Close the two ends of an upright, trough-shaped housing, 98 mm wide and 46 mm deep, that holds the vertical drive of a coating robot. Each end of the housing has four M3 screw ports, 44.5 mm either side of its middle, 14 and 30 mm from its back face. A cover strip 78 mm wide lies along the open front and must be held at its ends, because the housing offers it no seat for screws. Hoses swing over the upper end, and lacquer mist reaches both; 800 pieces are needed a year.

The piece closes the end and also has to hold the cover, so it needs thickness at its front edge. A bent sheet would close the trough but give the cover screws little thread. I mill it from 6061 flat bar, 98 x 46 x 10 mm, and anodise it; one shape serves both ends.

Two M3 threads, 30 mm apart and 7 mm deep, enter the middle of the front edge. With 10 mm of thickness they keep 3.5 mm of metal on each side.

Four M3 cap screws pass through to the ports. Their heads are 3 mm high and sit in 5 mm counterbores, so they lie 2 mm below the surface and can't rub the hoses. The outline follows the housing with 1.5 mm corners, which leaves no step to collect lacquer.

The part in OpenSCAD (millimetres):

```openscad
// Z cap. X points out of the housing's end, Y runs across from its middle, and Z forward from the trough's floor, 6 mm ahead of the back face.

$fn = 96;
eps = 0.01;

// M3
PITCH = 0.5;
CLEAR = 3.4;
CAP_HEAD = 5.5;  // ISO 4762: across

HOUSING = 49;  // half the width of bed, beam and Z body
FLOOR_T = 6;
top = 30;  // the blocks' top face
lips = top + 10;
Z_CAP_T = 10;
Z_CAP_SINK = 5;
Z_PORTS = [[-44.5, 44.5], [8, 24]];
Z_COVER_HOLES = [-15, 15];
CORNER_R = 1.5;
TAP_DEPTH = 7;

// Holes open at z = 0 and go down.
module drill(d, depth) {
    translate([0, 0, -depth])
        cylinder(d = d, h = depth + eps);
}

module blind_tap(size, depth) {
    core_r = (size - PITCH) / 2;
    core_depth = depth + 2 * PITCH;
    rotate_extrude()
        polygon([
            [0, eps],
            [0, -core_depth - core_r / tan(59)],
            [core_r, -core_depth],
            [core_r, -depth],
            [size / 2, -depth],
            [size / 2, eps]
        ]);
}

module counterbore(depth, sink) {
    drill(CLEAR, depth);
    drill(CAP_HEAD + 1, sink);
}

module patch(wide, high, radius) {
    offset(r = radius)
        offset(delta = -radius)
            square([wide, high]);
}

difference() {
    rotate([90, 0, 90])
        linear_extrude(Z_CAP_T)
            translate([-HOUSING, -FLOOR_T])
                patch(2 * HOUSING, FLOOR_T + lips, CORNER_R);

    for (y = Z_PORTS[0], z = Z_PORTS[1])
        translate([Z_CAP_T, y, z])
            rotate([0, 90, 0])
                counterbore(Z_CAP_T + eps, Z_CAP_SINK);

    for (y = Z_COVER_HOLES)
        translate([Z_CAP_T / 2, y, lips])
            blind_tap(3, TAP_DEPTH);
}
```
